At each end of its travel a machine carriage must meet a rubber buffer, and this part holds the buffer. The carriage's edge is a 20 mm plate that passes 40 to 60 mm above a steel pad welded to the bed. The pad is 50 mm wide and 12 mm thick, and can be tapped. At one end the plates of the work supports also run past the block, at the height of the carriage's plate, with their edge 23 mm from the pad's middle line. The buffer is 30 mm in diameter and 20 mm long, with an M8 stud 11 mm long. If a limit switch fails, the drive can push with 3.4 kN. Sixty are needed a year, and they must be replaceable from above.

The buffer should meet the plate squarely, so its M8 hole is 50 mm above the pad, level with the plate's middle. The block is 66 mm high, which backs the whole 30 mm rubber face.

Pushing at that height tips the block with 3,400 x 0.05 = 170 N m. A length of 60 mm puts the two M8 screws 32 and 12 mm ahead of the rear edge, and the front one then takes about 4.7 kN. Both go down through the full height into the pad, with sunk heads, so the block comes off from above. The buffer's hole ends before it reaches the nearer screw.

At 42 mm wide the block stays within the pad, and 2 mm clear of the supports' plates. It is a plain piece of bright S235 flat bar 60 x 50, sawn, milled from 50 to 42 mm, drilled, tapped and blackened.

The model, in build123d:

```python
"""Stop block."""

from functools import cache
from build123d import *

UP = (0, 0, 1)
AHEAD = (0, 1, 0)
PITCH = {3: 0.5, 4: 0.7, 5: 0.8, 6: 1, 8: 1.25, 10: 1.5, 12: 1.75, 16: 2}  # ISO metric coarse
TAP_DRILL = {3: 2.5, 4: 3.3, 5: 4.2, 6: 5, 8: 6.8, 10: 8.5, 12: 10.2, 16: 14}
CLEARANCE = {3: 3.4, 4: 4.5, 5: 5.5, 6: 6.6, 8: 9, 10: 11, 12: 13.5, 16: 17.5}  # ISO 273 medium
COUNTERBORE = {5: 10, 6: 11, 8: 15, 10: 18, 12: 20}  # DIN 974, each 1 deeper than the thread's size


def grid(xs, ys, zs):
    return [(x, y, z) for x in xs for y in ys for z in zs]


def both(size, about=0):
    return about - size, about + size


STOP_BLOCK = (42, 60, 66)
BUFFER_Z = 50
STOP_SCREWS = grid([0], (-28, -48), [STOP_BLOCK[2]])


def block(x, y, z, mode=Mode.ADD):
    """A box between three pairs of limits."""
    with Locations((min(x), min(y), min(z))):
        Box(max(x) - min(x), max(y) - min(y), max(z) - min(z), align=Align.MIN, mode=mode)


def drums(points, way, d, length, mode=Mode.ADD):
    """Cylinders that start at the points and run along way."""
    with Locations(*[Plane(p, z_dir=way).location for p in points]):
        Cylinder(d / 2, length, align=(Align.CENTER, Align.CENTER, Align.MIN), mode=mode)


def drilled(points, face, d, depth):
    """Holes in the face that looks toward face."""
    drums(points, -Vector(face), d, depth, Mode.SUBTRACT)


def cleared(points, face, m, depth):
    drilled(points, face, CLEARANCE[m], depth)


def sunk(points, face, m, depth):
    cleared(points, face, m, depth)
    drilled(points, face, COUNTERBORE[m], m + 1)


def tapped_blind(points, face, m, depth):
    drilled(points, face, m, depth)
    drilled(points, face, TAP_DRILL[m], depth + round(3 * PITCH[m]))


@cache
def make_stop_block():
    with BuildPart() as stop:
        block(both(STOP_BLOCK[0] / 2), (-STOP_BLOCK[1], 0), (0, STOP_BLOCK[2]))
        sunk(STOP_SCREWS, UP, 8, STOP_BLOCK[2])
        tapped_blind([(0, 0, BUFFER_Z)], AHEAD, 8, 13)
    return stop.part


result = make_stop_block()
```
